Each eyepiece of our stereo microscope needs its own focus correction of 4 dioptres each way, turned by finger. The eyepiece has a 25 mm focal length, so that is 2.5 mm up and down. This ring lifts it.

Heights are from the upper face of the eyepiece tube's flange, which is 39 mm in diameter. Above it the tube has an M34 x 1 outside thread from 1.5 to 7.5 mm, where it ends. The eyepiece's 30 mm barrel slides in the tube. Its shoulder, 37 mm across, rests on your ring and stands at 10 mm in the middle setting. The tube does the centring.

Users should be able to count their setting and find it again. The thread will be greased. We make 40 a year.

The shoulder must travel from 7.5 to 12.5 mm above the flange. A ring 7.5 mm long does this with no other part: screwed right down it meets the flange, and that is the lower end of the range. At the top, 2.5 mm of thread is still engaged, less the tube's chamfer. That is little, but it carries only an eyepiece.

It is turned from 6061 aluminium with an M34 x 1 thread right through. The outside is 39 mm, flush with the flange, and steps down to 38 mm over the top 2.5 mm. The upper face supports the eyepiece's shoulder on a band 1.5 mm wide.

One turn lifts 1 mm. Eight spotted marks round the outside, 1.2 mm wide and 0.4 mm deep, divide this into steps of 0.125 mm, or 0.125 x 1,000 / 25² = 0.2 dioptre. They can be seen and felt. With nothing fixed to count them against, a setting would be found again only to about one step, 0.2 dioptre, so I have asked the tube's designer for an index: a line scribed across the flange's rim, 0.3 mm wide, under one of the marks with the ring screwed right down. The threads may start anywhere, so the line is scribed with the ring on, and tube and ring stay a pair. Users screw the ring down and count the marks that pass the line on the way up; the middle setting is 2.5 / 0.125 = 20 marks up. The ring is painted.

The model, in CadQuery:

```python
"""Dioptre ring. It lifts the eyepiece by its shoulder, while the tube goes on centring the barrel; damping grease in the thread keeps its setting.
Z = 0 is the ring's upper face, 10 above the flange's upper face in the middle setting. EYE_SEAT is the same height from the flange's lower face, and EYE_FLANGE the flange's thickness.
The marks are counted against a line on the flange's rim, scribed under one of them with the ring screwed right down."""

import cadquery as cq

LEAD = 0.4  # lead-in of bores and shaft ends
DIOPTRE_D, DIOPTRE_MARKS, EYE_FLANGE, EYE_SEAT = 39, 8, 1, 11
DIOPTRE_THREAD = 34
DIOPTRE_TRAVEL = 2.5

bore, r, length = DIOPTRE_THREAD / 2, DIOPTRE_D / 2, EYE_SEAT - DIOPTRE_TRAVEL - EYE_FLANGE

ring = (
    cq.Workplane("XZ")
    .polyline([
        (bore, -length),
        (r - 0.5, -length),
        (r, -length + 0.5),
        (r, -2.5),
        (r - 0.5, -2.5),
        (r - 0.5, -LEAD),
        (r - 0.5 - LEAD, 0),
        (bore, 0),
    ])
    .close()
    .revolve(360, (0, 0, 0), (0, 1, 0))
)

mark = cq.Workplane("YZ", origin=(r - 0.4, 0, -4.7)).circle(1.2 / 2).extrude(0.4)
for k in range(DIOPTRE_MARKS):
    ring = ring.cut(mark.rotate((0, 0, 0), (0, 0, 1), 360 * k / DIOPTRE_MARKS))

result = ring
```
